- Guides and carries the battery of a driverless carrier. The battery slides in and out from the rear, by hand.
- Datum: the battery's centre, in plan. It measures 276 wide, 296 long and 135 high, has its long edges rounded to a radius of 4 mm, and weighs 18 kg.
- The tray is welded onto a steel floor plate, which has an opening of 240 x 210 mm under it, centred 29 mm ahead of the datum.
- Caster housings stand 144 mm to each side of the datum.
- A separate strap holds the battery down and lengthwise; the tray must keep it from moving sideways and stop it at the front.
- The battery's sockets are on one side, from 80 mm up.
- Hands reach in here, so no sharp edges. The shop's edge tumbler takes pieces up to 300 mm long.
- 600 a year.

I make it as one bent sheet of 2 mm S235, which welds to the floor plate and bridges its opening under 18 kg. Two side lips rise 22 mm from the sheet, well below the sockets. They stand 277 mm apart inside, so the battery slides with 0.5 mm on each side. Outside they measure 281 mm, which leaves 3.5 mm to each caster housing.

The rear is open. At the front a third lip, 180 mm wide, stops the battery with 3 mm to spare, and the strap sets the exact place. The side lips end short of this front bend, so that the corners can be folded.

A tray as long as the battery and its stop would be too long for the tumbler. I let it end 10 mm short of the battery's rear, which brings it to 291 mm. Tumbling then rounds every edge before the tray is welded in and painted.

The part in build123d (millimetres):

```python
"""Battery tray. A slide with a lip on each side and a stop at the front."""

from build123d import *

BATTERY = (276, 296, 135)


def symmetric(points):
    """A closed outline from its half at +x."""
    return [*points, *((-x, *rest) for x, *rest in reversed(points))]


def rounded(points, radius=0):
    """A polygon with rounded corners; a third number of a point is its own radius."""
    turn = sum(a[0] * b[1] - a[1] * b[0] for a, b in zip(points, [*points[1:], points[0]]))
    with BuildSketch(mode=Mode.PRIVATE) as sketch:
        Polygon(*[p[:2] for p in points[:: 1 if turn > 0 else -1]], align=None)
        for x, y, r in [(*p, radius)[:3] for p in points]:
            if r:
                fillet(sketch.vertices().sort_by_distance((x, y, 0))[0], r)
    return sketch.sketch


def inward(points, distance):
    """A polyline moved square to itself, toward its right."""
    normals = [Vector(b[1] - a[1], a[0] - b[0]).normalized() for a, b in zip(points, points[1:])]
    shifts = [(m + n) * (distance / (1 + m.dot(n))) for m, n in zip([normals[0], *normals], [*normals, normals[-1]])]
    return [(x + s.X, y + s.Y) for (x, y), s in zip(points, shifts)]


def folded(points, thickness, bend=None):
    """The section of a bent sheet: one face follows the points, the metal lies to their right, the inside radius is `bend`, or 1.25 t."""
    other, radii, bend = inward(points, thickness), [(0, 0)], bend or 1.25 * thickness
    for a, b, c in zip(points, points[1:], points[2:]):
        left = (b[0] - a[0]) * (c[1] - b[1]) > (b[1] - a[1]) * (c[0] - b[0])
        radii.append((bend, bend + thickness)[:: 1 if left else -1])
    radii.append((0, 0))
    return rounded([(*p, r[0]) for p, r in zip(points, radii)] + [(*p, r[1]) for p, r in zip(other, radii)][::-1])


half, length = BATTERY[0] / 2 + 0.5, BATTERY[1] / 2
rear = length - 10  # short of the battery's end, so that the tumbler takes it
with BuildPart() as part:
    extrude(Plane.XZ.offset(-rear) * folded(symmetric([(-half, 24), (-half, 2)]), 2), rear + length - 6)
    extrude(Plane.YZ * folded([(-length - 3, 24), (-length - 3, 2), (0, 2)], 2), 90, both=True)

result = part.part
```
